Robot half of a tool changer, and the cylinder of its lock. Datum: mating face, z toward the robot; mm.

- Robot: ISO 9409-1-125-6-M10, height limit 58.
- Piston: 79.6 across, rises 14 to stop at z 47; seal sweeps z 22.5 to 40.5. Spring, 32 across, seats at z 55.
- Cylinder cover: 107.97 flange seating at z 10, twelve M6 on radius 49, O-ring 82 x 2.
- Two pins, radius 71.5, at 54° and 234°: 19.5 collar to z 2, 15.99 shank to z 26, M10 stud to z 40; 16.4 kN sideways each.
- Eight air lines, 7 bar, radius 80.5, at 27, 142, 161, 180, 199, 218, 315, 333°: rubber sleeves 14.5 x 6, G3/8 fittings with 12 mm studs.
- Two M5x0.5 sensors at z 18.25 and 43.8, with 11 mm plugs; G1/8 drive air.
- Clamp for the sensor cords: flat at y 75, M4 at x 48, z 20 and 40.
- Signal box: flat at y -75, M4 at x ±25, z 7.5 and 25.5.
- 800 yearly.

This part is cylinder, manifold and structure in one, and it rides on the robot's wrist. It is turned from 7075-T6 bar, milled, ported on an indexer, honed and hard anodised.

The 80 mm bore ends at z 47. The spring's pocket runs on into the robot spigot, which keeps the plate at 53 mm and leaves 3 mm of spigot above the spring.

Drive ports enter the rear flat at z 16 and 44 through 5 mm drillings. Those and the sensor holes lie outside the seal's sweep. Below z 21 the bore is relieved to 81 mm, so the seal passes the lower holes unhurt at assembly.

The air drillings step inward from radius 80.5 to 78, and so open behind the fittings' studs.

Pins get a 16 mm bore 27 deep, with the thread beyond it. Round the sensors a recess 40 wide gives finger and thumb room to turn the plugs.

The part in CadQuery (millimetres):

```python
"""Master body."""

from math import cos, radians, sin
import cadquery as cq

BODY_D, FLAT_Y, EDGE = 187, 75, 0.5
MASTER_H = 53
G38 = (16.66, 1.337, 15, 13, 17.5)  # ISO 228 G3/8
G18 = (9.73, 0.907, 8.8, 9, 12)  # ISO 228 G1/8
SENSOR_TAP = (5, 0.5, 4.5, 18.5, 17.4)  # through
PIN_TAP = (10, 1.5, 8.5, 15.5, 19)
CAGE_TAP = (6, 1, 5, 17.5, 20.5)
FLAT_TAP = (4, 0.7, 3.3, 9.5, 11.5)
SPARE_TAP = (4, 0.7, 3.3, 6.5, 7.6)  # ends short of the pin's seat
CLAMP_TAP = (4, 0.7, 3.3, 7.5, 8.6)  # ends short of the pin's seat
MOUNT_R, MOUNT_ANGLES = 62.5, range(30, 360, 60)
MOUNT_HOLE_D, MOUNT_SINK_D, MOUNT_SINK, WINDOW_W = 11, 18, 25, 10
PILOT_D, PILOT_H, PILOT_CHAMFER = 80, 5, 1
DOWEL_D, DOWEL_DEPTH, DOWEL_AT = 10, 12, (-MOUNT_R, 0)
PLAY = 0.03  # of locating fits, taken off the shaft
ROOT_CHAMFER = 0.7
AIR_ANGLES = [180 + 19 * k for k in range(-2, 3)] + [-45, -27, 27]
AIR_R = 80.5
AIR_D = 8
MASTER_AIR_R = 78
AIR_STEP_Z = 11
SPOT_D, SPOT_R = 23.5, 92
MASTER_PORT_Z = 29.5
RUBBER_D = 14
RUBBER_DEPTH = 6
DRIVE_X, LOCK_Z, UNLOCK_Z, DRIVE_D = 16, 44, 16, 5  # lock and unlock ports in the rear flat
BORE_D = 80
ROOF_Z = 47
SEAL_STEP_D, SEAL_STEP_H, LEAD_IN = 86, 1.5, (0.5, 1.5)
RELIEF_D, RELIEF_Z = BORE_D + 2 * LEAD_IN[0], 21  # lets the piston seal go in past the cross holes
PISTON_Z = 15
PISTON_H = 15.5
TARGET_LAND = 2.5
SPRING_POCKET_D = 33
SPRING_TOP = 55
FLANGE_D, FLANGE_TOP = 108, 10
CAGE_SCREW_R, CAGE_SCREW_ANGLES = 49, range(0, 360, 30)
PIN_R, PIN_ANGLES = 71.5, (54, 234)
COLLAR_TOP = 2
COLLAR_SINK_D = 20
SHANK_D = 16
PIN_HOLE_DEPTH = 27
SPARE_X = 43
MASTER_SPARE_Z = (10.5, 20.5, 37, 49)
MASTER_STEPS = ((91, 16), (86.5, 40))  # flats on the right side: x, lower edge
NOTCH_X, NOTCH_Y, NOTCH_Z, NOTCH_R = (15, 39), -44, 37, 5.5  # cable way behind the module
SLOT_PATH, SLOT_W, SLOT_DEPTH = ((60, 2), (74, 2), (84, 8), (98, 8)), 10, 4  # for a presence sensor's lead
SLOT_HEAD_R = 2
MARK_AT, MARK_D, MARK_DEPTH = (-12, -67), 3, 3
SENSOR_ANGLE = 109
POCKET_R = 57
POCKET_W = 15
SENSOR_SEAL_D = 7.5
SENSOR_SEAL_H = 0.75
LOCK_SIGNAL, UNLOCK_SIGNAL = 2, 13.3  # strokes: the middle of the lock signal, the start of the unlock signal
SENSOR_ZS = (PISTON_Z + TARGET_LAND / 2 + LOCK_SIGNAL, PISTON_Z + PISTON_H + UNLOCK_SIGNAL)
RECESS_R, RECESS_W = 71, 40
CLAMP_X = 48
CLAMP_Z = (LOCK_Z + UNLOCK_Z) / 2
CLAMP_SCREW_PITCH = 20
MODULE_SCREW_X = 25
MASTER_SCREW_Z = (7.5, 25.5)


def ring(r, angles):
    return [(r * cos(radians(a)), r * sin(radians(a))) for a in angles]


def pairs(x, heights):
    return [(side * x, z) for side in (-1, 1) for z in heights]


def from_below(points, z):
    return cq.Workplane("XY", origin=(0, 0, z)).pushPoints(points)


def from_front(points, y):
    plane = cq.Plane(origin=(0, y, 0), xDir=(-1, 0, 0), normal=(0, 1, 0))
    return cq.Workplane(plane).pushPoints([(-x, z) for x, z in points])


def from_behind(points, y):
    return cq.Workplane("XZ", origin=(0, y, 0)).pushPoints(points)


def from_outside(r, angle, heights):
    c, s = cos(radians(angle)), sin(radians(angle))
    plane = cq.Plane(origin=(r * c, r * s, 0), xDir=(s, -c, 0), normal=(-c, -s, 0))
    return cq.Workplane(plane).pushPoints([(0, z) for z in heights])


def drill(places, d, depth):
    return places.circle(d / 2).extrude(depth)


def tap(places, size):
    d, _, core, thread_depth, drill_depth = size
    return drill(places, core, drill_depth).union(drill(places, d, thread_depth))


def turned(*profile):
    """A solid of revolution about Z, from corners (diameter, z)."""
    return (
        cq.Workplane("XZ")
        .polyline([(d / 2, z) for d, z in profile])
        .close()
        .revolve(360, (0, 0, 0), (0, 1, 0))
    )


def plate(bottom, top):
    """The disc with two flats that the body starts from."""
    flats = cq.Workplane("XY", origin=(0, 0, bottom)).rect(2 * BODY_D, 2 * FLAT_Y).extrude(top - bottom)
    return (
        cq.Workplane("XY", origin=(0, 0, bottom))
        .circle(BODY_D / 2)
        .extrude(top - bottom)
        .intersect(flats)
        .faces("|Z")
        .edges()
        .chamfer(EDGE)
    )


def cylinder_profile():
    """Flange recess, seal step, relief, bore and spring pocket of the master body."""
    step = FLANGE_TOP + SEAL_STEP_H
    return [(FLANGE_D + 2 * EDGE, 0), (FLANGE_D, LEAD_IN[1]), (FLANGE_D, FLANGE_TOP), (SEAL_STEP_D, FLANGE_TOP),
            (SEAL_STEP_D, step), (RELIEF_D, step), (RELIEF_D, RELIEF_Z), (BORE_D, RELIEF_Z + LEAD_IN[1]), (BORE_D, ROOF_Z),
            (SPRING_POCKET_D, ROOF_Z), (SPRING_POCKET_D, SPRING_TOP)]


pilot = (
    cq.Workplane("XY", origin=(0, 0, MASTER_H))
    .circle((PILOT_D - PLAY) / 2)
    .extrude(PILOT_H)
    .faces(">Z")
    .edges()
    .chamfer(PILOT_CHAMFER)
)
body = plate(0, MASTER_H).union(pilot)
body = body.cut(turned((0, 0), *cylinder_profile(), (0, SPRING_TOP)))

# Robot screws and dowel, cage screws, pins
mounts = from_below(ring(MOUNT_R, MOUNT_ANGLES), 0)
body = body.cut(drill(mounts, MOUNT_HOLE_D, MASTER_H)).cut(drill(mounts, MOUNT_SINK_D, MOUNT_SINK))
windows = (  # the counterbores open into the recess
    cq.Workplane("XY")
    .polarArray(FLANGE_D / 2, MOUNT_ANGLES[0], 360, len(MOUNT_ANGLES))
    .rect(WINDOW_W, WINDOW_W)
    .extrude(FLANGE_TOP)
)
body = body.cut(windows)
body = body.cut(cq.Workplane("XY", origin=(*DOWEL_AT, MASTER_H)).circle(DOWEL_D / 2).extrude(-DOWEL_DEPTH))
body = body.cut(tap(from_below(ring(CAGE_SCREW_R, CAGE_SCREW_ANGLES), FLANGE_TOP), CAGE_TAP))
pin_seat = turned((0, 0), (COLLAR_SINK_D, 0), (COLLAR_SINK_D, COLLAR_TOP), (SHANK_D + 2 * ROOT_CHAMFER, COLLAR_TOP),
                  (SHANK_D, COLLAR_TOP + ROOT_CHAMFER), (SHANK_D, PIN_HOLE_DEPTH), (0, PIN_HOLE_DEPTH))
for x, y in ring(PIN_R, PIN_ANGLES):
    body = body.cut(pin_seat.translate((x, y, 0)))
body = body.cut(tap(from_below(ring(PIN_R, PIN_ANGLES), PIN_HOLE_DEPTH), PIN_TAP))
body = body.cut(drill(from_below([MARK_AT], 0), MARK_D, MARK_DEPTH))

# Air
for angle in AIR_ANGLES:
    body = body.cut(drill(from_outside(BODY_D / 2, angle, [MASTER_PORT_Z]), SPOT_D, BODY_D / 2 - SPOT_R))
    body = body.cut(tap(from_outside(SPOT_R, angle, [MASTER_PORT_Z]), G38))
air = from_below(ring(AIR_R, AIR_ANGLES), 0)
body = body.cut(drill(air, RUBBER_D, RUBBER_DEPTH)).cut(drill(air, AIR_D, AIR_STEP_Z))
body = body.cut(drill(from_below(ring(MASTER_AIR_R, AIR_ANGLES), 0), AIR_D, MASTER_PORT_Z))
drive = from_behind([(DRIVE_X, LOCK_Z), (DRIVE_X, UNLOCK_Z)], FLAT_Y)
body = body.cut(tap(drive, G18)).cut(drill(drive, DRIVE_D, BORE_D / 2))

# Module flat and cable way
body = body.cut(tap(from_front(pairs(MODULE_SCREW_X, MASTER_SCREW_Z), -FLAT_Y), FLAT_TAP))
body = body.cut(tap(from_front(pairs(SPARE_X, MASTER_SPARE_Z), -FLAT_Y), SPARE_TAP))
notch = (
    cq.Workplane("XY", origin=(sum(NOTCH_X) / 2, NOTCH_Y - FLAT_Y / 2, NOTCH_Z))
    .rect(NOTCH_X[1] - NOTCH_X[0], FLAT_Y)
    .extrude(MASTER_H)
    .edges("|Z")
    .fillet(NOTCH_R)
)
body = body.cut(notch)

# Side flats, sensor pocket, plug recess, holes for the cord clamp, and slot
for x, z in MASTER_STEPS:
    step = cq.Workplane("XY").box(BODY_D, BODY_D, MASTER_H, centered=(False, True, False))
    body = body.cut(step.translate((x, 0, z)))
sensor_pitch = SENSOR_ZS[1] - SENSOR_ZS[0]
pocket = (
    cq.Workplane("YZ", origin=(POCKET_R, 0, sum(SENSOR_ZS) / 2))
    .slot2D(sensor_pitch + POCKET_W, POCKET_W, 90)
    .extrude(BODY_D / 2)
)
recess = (
    cq.Workplane("YZ", origin=(RECESS_R, 0, sum(SENSOR_ZS) / 2))
    .rect(RECESS_W, sensor_pitch + POCKET_W)
    .extrude(BODY_D / 2)
    .edges("|X")
    .fillet(POCKET_W / 2)
)
for tool in (pocket, recess):
    body = body.cut(tool.rotate((0, 0, 0), (0, 0, 1), SENSOR_ANGLE))
clamp_screws = [(CLAMP_X, CLAMP_Z + side * CLAMP_SCREW_PITCH / 2) for side in (-1, 1)]
body = body.cut(tap(from_behind(clamp_screws, FLAT_Y), CLAMP_TAP))
sensor_seats = from_outside(POCKET_R, SENSOR_ANGLE, SENSOR_ZS)
body = body.cut(tap(sensor_seats, SENSOR_TAP)).cut(drill(sensor_seats, SENSOR_SEAL_D, SENSOR_SEAL_H))
slot = cq.Workplane("XY").polyline(SLOT_PATH[1:]).offset2D(SLOT_W / 2).extrude(SLOT_DEPTH)
head_length = SLOT_PATH[1][0] - SLOT_PATH[0][0] + SLOT_HEAD_R
slot_head = (
    cq.Workplane("XY", origin=(SLOT_PATH[0][0] + head_length / 2, SLOT_PATH[0][1], 0))
    .rect(head_length, SLOT_W)
    .extrude(SLOT_DEPTH)
    .edges("|Z")
    .fillet(SLOT_HEAD_R)
)
body = body.cut(slot.union(slot_head))

result = body
```
